The fastest wheel in our micro servo takes the motor's speed down by 5.3 and passes it on at a further 3.06. It spins freely on another gear's hardened journal, 1.785 mm across. Along that journal it has 1.85 mm between a bronze flange, our zero, and a steel shoulder.

The motor pinion has ten teeth, module 0.15, 20°, shift +0.3, at 4.725 mm centres, from −0.5 to +1.0. The next wheel has 55 teeth, module 0.15, 20°, shift −0.35, at 5.5 mm, from 0.85 to 1.65. It is 8.45 mm across and overhangs this gear. The case leaves a round well of 8.3 mm.

At the current limit the motor gives 6.9 mN m; free speed here is 8,490 rpm, in grease. We have no hob this fine. Expect 5,000 a year.

Two gears must fit in 1.85 mm of height. The wheel has 53 teeth and is only 0.6 mm thick, which leaves 0.2 mm under the overhanging 55-tooth wheel. The 18-tooth pinion stands directly on it and covers that wheel's full width.

The loads allow this: 6.9 ÷ 0.75 = 9.2 N on the wheel's teeth, and 6.9 × 5.3 ÷ 1.35 = 27 N on the pinion's. Both sets are too fine for our hobs, so the gear is metal injection moulded in one piece from 16MnCr5, which also saves a joint over a wall of only 0.29 mm at the pinion's root. It gets a thin case.

The bore is reamed to 1.82 mm while the part is held by its teeth, so it runs true to them with 0.035 mm of play. The length of 1.75 mm leaves 0.1 mm of end play. The wheel is 8.15 mm across, so the well centres it during assembly. The gate lies 3 mm from the axis in a 0.1 mm dimple, away from the thrust face.

CAD program (CadQuery, mm):

```python
"""First gear. z = 0 is its lower face, drawn 0.05 above the bronze flange."""

import math
import cadquery as cq

EDGE_BREAK = 0.1


class Teeth:
    def __init__(self, module, angle, count, shift, addendum, dedendum, thinning):
        self.module, self.angle, self.count, self.shift = module, angle, count, shift
        self.addendum, self.dedendum, self.thinning = addendum, dedendum, thinning


class Stage:
    def __init__(self, pinion, wheel):
        self.pinion, self.wheel = pinion, wheel


def spur_stage(module, angle, counts, shifts, addenda, dedendum, thinning):
    return Stage(*(Teeth(module, angle, *own, dedendum, thinning) for own in zip(counts, shifts, addenda)))


STAGE_1 = spur_stage(0.15, 20, (10, 53), (0.3, -0.35), (0.95, 1), 1.4, 0.02)
STAGE_2 = spur_stage(0.15, 20, (18, 55), (0.4, -0.35), (1, 1), 1.4, 0.02)
WELL_Z = 16.9
FLANGE_T = 0.15
THRUST_GAP = 0.05
FIRST_GEAR_Z, FIRST_FACE, FIRST_HUB_D, FIRST_BORE_D = WELL_Z + FLANGE_T + THRUST_GAP, 0.6, 2.3, 1.82
SECOND_WHEEL_Z = 17.9
SECOND_FACE = 0.8
OUTPUT_WHEEL_Z = 18.9
TOOTH_CHAMFER = 0.1
DIMPLE_D, DIMPLE_H, DIMPLE_R = 1, 0.1, 3  # each gate lies sunk, away from the thrust faces


def polar(r, angle):
    return (r * math.cos(angle), r * math.sin(angle))


def tip_d(teeth):
    return teeth.module * (teeth.count + 2 * teeth.shift + 2 * teeth.addendum)


def tooth_flank(teeth, top_d):
    """One flank of the tooth on +x as (radius, angle): the bottom of the gap and five points of the involute."""
    alpha, pitch_r = math.radians(teeth.angle), teeth.module * teeth.count / 2
    base_r, root_r = pitch_r * math.cos(alpha), pitch_r + teeth.module * (teeth.shift - teeth.dedendum)
    thickness = teeth.module * (math.pi / 2 + 2 * teeth.shift * math.tan(alpha)) - teeth.thinning
    half = thickness / (2 * pitch_r) + math.tan(alpha) - alpha
    # The root is one full round, tangent to both flanks
    gap, start = math.pi / teeth.count - half, 0
    for _ in range(100):
        start = root_r / base_r - math.tan(math.pi / 4 - (gap + start) / 2)
    end = math.sqrt((top_d / 2 / base_r) ** 2 - 1)
    rolls = [start + (end - start) * k / 4 for k in range(5)]
    involute = [(base_r * math.hypot(1, roll), half - roll + math.atan(roll)) for roll in rolls]
    return [(root_r, math.pi / teeth.count), *involute]


def gear_outline(teeth, top_d):
    """Involute teeth out to top_d, the first on +x."""
    root, *involute = tooth_flank(teeth, top_d)
    foot, tip = involute[0], involute[-1]
    step = 2 * math.pi / teeth.count
    outline = cq.Workplane("XY").moveTo(*polar(foot[0], -foot[1]))
    for k in range(teeth.count):
        def at(corner, side):
            return polar(corner[0], k * step + side * corner[1])

        outline = (
            outline
            .spline([at(corner, -1) for corner in involute[1:]], includeCurrent=True)
            .threePointArc(at(tip, 0), at(tip, 1))
            .spline([at(corner, 1) for corner in involute[-2::-1]], includeCurrent=True)
            .threePointArc(at(root, 1), polar(foot[0], (k + 1) * step - foot[1]))
        )
    return outline.close()


def toothed(blank, teeth, height):
    """A blank standing on z = 0, cut to leave its teeth."""
    return gear_outline(teeth, tip_d(teeth) + teeth.module / 10).extrude(height).intersect(blank)


bore = FIRST_BORE_D

pinion_top, length = SECOND_WHEEL_Z + SECOND_FACE - FIRST_GEAR_Z, OUTPUT_WHEEL_Z - THRUST_GAP - FIRST_GEAR_Z
pinion_face = pinion_top - FIRST_FACE

wheel_blank = cq.Workplane("XY").circle(tip_d(STAGE_1.wheel) / 2).extrude(FIRST_FACE)
wheel = toothed(wheel_blank, STAGE_1.wheel, FIRST_FACE)

# The teeth's ends are chamfered where they slide into mesh
pinion_blank = (
    cq.Workplane("XY")
    .circle(tip_d(STAGE_2.pinion) / 2)
    .extrude(pinion_face)
    .faces(">Z")
    .edges()
    .chamfer(TOOTH_CHAMFER)
)
pinion = toothed(pinion_blank, STAGE_2.pinion, pinion_face).translate((0, 0, FIRST_FACE))

hub = cq.Workplane("XY").circle(FIRST_HUB_D / 2).extrude(length)
dimple = cq.Workplane("XY").center(DIMPLE_R, 0).circle(DIMPLE_D / 2).extrude(DIMPLE_H)

gear = (
    wheel.union(pinion)
    .union(hub)
    .cut(dimple)
    .faces(">Z")
    .workplane(origin=(0, 0, length))
    .hole(bore)
    .faces(">Z")
    .edges(cq.selectors.RadiusNthSelector(0))
    .chamfer(EDGE_BREAK)
)

result = gear
```
